- Closes the left side of a robot's chest round the shoulder; no load but knocks.
- Datum: shoulder axis at the robot's middle; x outward, y back, z up.
- Frame plate: outer face x = 78, M3 threads at y = ±46, z = 42.
- A fixed collar, 110 mm across, stands out from that plate on the shoulder axis. The panel comes on over it, before the arm.
- The chest shells end, seen from the front, along (60, 84), (63, 61), (66.5, -14), (84.5, -50), and from there level out to the skin.
- The panel continues their surface through these sections (z: half width; front and back y; corner cut across x deep):
  - 84: 79; -57, 74; 21 x 12
  - 61: 85; -81, 96; 25 x 22
  - -17: 87; -84, 96; 23 x 24
  - -52: 87; -74, 96; 4 x 8
- Ten a year.

The panel is cut from the same faceted body as its neighbours, so its facets run on across the joints. That makes a shell that wraps round two cut corners, which I print in PA12, 3 mm thick, and paint. The 3 mm is measured level: where the corner facets lean in above z = 61, the wall is down to 2.2 mm, which still does for a cover that only takes knocks.

Its edge stays 0.3 mm inside the line of the shells. A 111 mm hole leaves 0.5 mm round the collar. This hole reaches lower than the panel does, so the lower edge is open there and the panel is an arch: a bridge over the collar, with a leg in front and one behind.

Both screws sit in the upper part, where the arch is whole. Around each, a 9.5 mm boss reaches in to the frame plate. Only 3 mm of plastic lies under the head, so an M3x8 takes 5 mm of thread and its head is sunk below the skin. A fine groove and a small false rivet are decoration.

The part in build123d (millimetres):

```python
"""Chest panel left."""

import functools
from itertools import product as grid
from build123d import *

CLEAR = {3: 3.4, 4: 4.5, 5: 5.5, 6: 6.6, 8: 9}
HEAD_ROOM = {3: 6.2, 4: 8, 5: 10, 6: 11}
SEAM = 0.3  # between a printed piece and what it meets
WALL = 3  # printed covers
COVER_GRIP = 3  # cover under the head of its screw
BOSS_D = 9.5
FRAME_X = 68
FRAME_T = 10
CHEST_ROWS = [  # z, half width, front, back, corner across, corner deep
    (-85, 78, -60, 72, 8, 6), (-72, 84, -70, 90, 5, 6), (-52, 87, -74, 96, 4, 8), (-17, 87, -84, 96, 23, 24), (61, 85, -81, 96, 25, 22), (84, 79, -57, 74, 21, 12)]
SIDE_PANEL = [(60, 90), (60, 84), (63, 61), (66.5, -14), (84.5, -50), (100, -50), (100, 90)]
PANEL_RIVET = (83, 0)
PANEL_SEAM = [(76, 52), (81, 43)]
PANEL_SCREW = (46, 42)
GUIDE_END = -24
COLLAR_D = 110
X, Y, Z = Vector(1, 0, 0), Vector(0, 1, 0), Vector(0, 0, 1)
FAR = 300


def elevation(y):
    """Seen from the front: x across, z up; it extrudes toward the front."""
    return Plane.XZ.offset(-y)


def both(v):
    return (-v, v)


def symmetric(half):
    """A whole outline from its right half."""
    return [*half, *[(-u, v) for u, v in reversed(half) if u]]


def seats(way, xs, ys, zs):
    """Places of screws: the origin under the head, z toward the head."""
    return [Plane(p, z_dir=way).location for p in grid(xs, ys, zs)]


def rounds(places, d, start, end, mode=Mode.ADD):
    with Locations(*[p * Pos(0, 0, (start + end) / 2) for p in places]):
        Cylinder(d / 2, abs(end - start), mode=mode)


def holes(places, d, start, end):
    rounds(places, d, start, end, Mode.SUBTRACT)


def prism(plane, outline, amount, mode=Mode.ADD):
    with BuildSketch(plane) as sketch:
        Polygon(*outline, align=None)
    extrude(sketch.sketch, amount, dir=plane.z_dir, mode=mode)


def inset(outline, by):
    """An anticlockwise outline, moved inward."""
    points, moved = [Vector(*p) for p in outline], []
    for a, b, c in zip(points[-1:] + points, points, points[1:] + points[:1]):
        n, m = Z.cross((b - a).normalized()), Z.cross((c - b).normalized())
        p = b + (n + m) * (by / (1 + n.dot(m)))
        moved.append((p.X, p.Y))
    return moved


def faceted(rows, wall=0):
    """A body of ruled facets, some slightly twisted, through rows of (z, outline), or the room inside its wall."""
    return Solid.make_loft([Wire.make_polygon([(x, y, z) for x, y in inset(outline, wall)]) for z, outline in rows], ruled=True)


def between(body, low, high):
    return body.intersect(Solid.make_box(2 * FAR, 2 * FAR, high - low, Plane((-FAR, -FAR, low)))).solids()[0]


def hollow(room, bosses=(), grip=COVER_GRIP, d=BOSS_D):
    """Takes the room out of a cover, and leaves a boss round each of its screws."""
    posts = [Solid.make_cylinder(d / 2, FAR, Plane(p * Pos(0, 0, -grip))) for p in bosses]
    add(room.cut(*posts) if posts else room, mode=Mode.SUBTRACT)


def cover_screws(places, sunk=40):
    holes(places, CLEAR[3], 0, -COVER_GRIP)
    holes(places, HEAD_ROOM[3] + SEAM, 0, sunk)


def heads(places_, d):
    """Small heads that are printed with their cover"""
    rounds(places_, d, -1, 0.6)
    holes(places_, d / 3, 0.1, 0.6)


def rivets(body, spots, d=3):
    """Heads on the front of a cover, at these x and z."""
    hits = [min(body.shells()[0].find_intersection_points(Axis((x, -FAR, z), Y)), key=lambda hit: hit[0].Y) for x, z in spots]
    heads([Plane(point, z_dir=normal).location for point, normal in hits], d)


ACROSS = Plane((0, 0, 0), Z, X).location  # on the shoulder axis, z outward
PANEL_SCREWS = seats(X, [FRAME_X + FRAME_T + COVER_GRIP], both(PANEL_SCREW[0]), [PANEL_SCREW[1]])


@functools.cache
def chest_body(wall=0):
    rows = [(z, symmetric([(x - cx, y0), (x, y0 + cy), (x, y1 - cy), (x - cx, y1)])) for z, x, y0, y1, cx, cy in CHEST_ROWS]
    return between(faceted(rows, wall), rows[0][0] + wall, rows[-1][0] - wall)


@functools.cache
def make_chest_panel_left():
    with BuildPart() as p:
        add(chest_body())
        hollow(chest_body(WALL), PANEL_SCREWS)
        prism(elevation(FAR / 2), inset(SIDE_PANEL, SEAM), FAR, Mode.INTERSECT)
        add(face_prism(guide_outlines(PANEL_SEAM, 1, [1])).cut(chest_body(0.7)), mode=Mode.SUBTRACT)
        rivets(chest_body(), [PANEL_RIVET], 2.4)
        holes([ACROSS], COLLAR_D + 1, 0, FAR)
        cover_screws(PANEL_SCREWS)
    return p.part


def ribbon(line, width):
    """Outline of a band along a line."""
    points = [Vector(*p) for p in line]
    ways = [(b - a).normalized() for a, b in zip(points, points[1:])]
    out = [(Z.cross(a) + Z.cross(b)) * (width / 2 / (1 + a.dot(b))) for a, b in zip(ways[:1] + ways, ways + ways[-1:])]
    ends = [p + w * (width / 2) for p, w in ((points[0], -ways[0]), (points[-1], ways[-1]))]
    points = [ends[0], *points[1:-1], ends[1]]
    return [(q.X, q.Y) for q in [p - o for p, o in zip(points, out)] + [p + o for p, o in zip(points, out)][::-1]]


def face_prism(outlines, back=GUIDE_END):
    """Outlines as seen from the front, drawn through the face."""
    with BuildPart() as p:
        with BuildSketch(elevation(back)):
            for outline in outlines:
                Polygon(*outline, align=None)
        extrude(amount=120)
    return p.part


def guide_outlines(line, width, sides=both(1)):
    return [ribbon([(s * x, z) for x, z in line], width) for s in sides]


result = make_chest_panel_left()
```
